- Lets a user set the grip of a filament feeder with finger and thumb, without tools.
- Datum: the outer face of the housing's wall, on the axis of the steel screw that the wheel turns.
- Screw: 3.9 mm in diameter, knurled, standing 4.9 mm out of the wall. It carries the spring's thrust itself, on a collar inside the housing. Wheel and screw are never parted.
- The wheel must turn freely beside the wall.
- Torque: 350 N mm at most, from a hard twist against an end stop.
- Room temperature up to 45 °C.
- Quantity: 50,000 a year.

Only torque reaches this part, so it can be a light moulding. PA6-GF30 is moulded over the screw's knurl, which needs no separate fastener.

The grip length is 4.7 mm. A 350 N mm twist then makes 350 / (1.95 × 57.6) = 3.1 MPa of shear at the knurl, which is low for this nylon.

The rim is 15 mm across and 5.4 mm thick, with twelve shallow flutes for the fingers. They run along the mould's pull. Solid, the wheel would sink and warp, so the outer face is cored 3.8 mm deep, leaving six spokes of 0.8 mm.

Behind the rim a 6.8 mm neck lengthens the hold on the screw and ends 0.2 mm from the wall. The screw's end sits 1.6 mm below the outer face, behind a 3.1 mm hole.

CAD program (CadQuery, mm):

```python
"""Thumbwheel. z = 0 is its outer face and z runs along the screw toward the housing, whose wall is at z = 6.5.

LEFT (the wall's outer face) and WHEEL_FACE (the wheel's) are places along the same axis, counted from elsewhere in the feeder; only their difference, 6.5, matters here.
"""

import cadquery as cq

DRAFT = 0.6
EDGE = 0.3  # broken edges
FIT = 0.2  # play of moulded faces
LEFT = -21.7
SHANK_D = 3.9
WHEEL_FACE, WHEEL_D, WHEEL_T, WHEEL_HUB_D, WHEEL_HOLE, WHEEL_HOLE_DEPTH = -28.2, 15, 5.4, 5.8, 3.1, 1.6
WHEEL_NECK_D = 6.8
FLUTES, FLUTE_R, FLUTE_DEPTH, SPOKES, SPOKE_T, CELL_D, CELL_DEPTH = 12, 1.6, 0.5, 6, 0.8, 11.8, 3.8

rim = (
    cq.Sketch()
    .circle(WHEEL_D / 2)
    .parray(WHEEL_D / 2 + FLUTE_R - FLUTE_DEPTH, 0, 360, FLUTES)
    .circle(FLUTE_R, mode="s")
    .reset()
    .vertices()
    .fillet(EDGE)
)
cells = (
    cq.Sketch()
    .circle(CELL_D / 2)
    .circle(WHEEL_HUB_D / 2, mode="s")
    .parray(CELL_D / 4, 0, 360, SPOKES)
    .rect(CELL_D / 2 + 1, SPOKE_T, mode="s")
    .reset()
    .vertices()
    .fillet(0.4)
)

wheel = (
    cq.Workplane("XY")
    .placeSketch(rim)
    .extrude(WHEEL_T, taper=DRAFT)
    .rotate((0, 0, 0), (0, 0, 1), 180 / FLUTES)
)
neck = cq.Workplane("XY").circle(WHEEL_NECK_D / 2).extrude(LEFT - FIT - WHEEL_FACE)
wheel = wheel.union(neck)
wheel = wheel.cut(cq.Workplane("XY").placeSketch(cells).extrude(CELL_DEPTH, taper=DRAFT))
wheel = wheel.cut(cq.Workplane("XY").circle(WHEEL_HOLE / 2).extrude(WHEEL_T))
wheel = wheel.cut(
    cq.Workplane("XY", origin=(0, 0, WHEEL_HOLE_DEPTH)).circle(SHANK_D / 2).extrude(WHEEL_T)
)

result = wheel
```
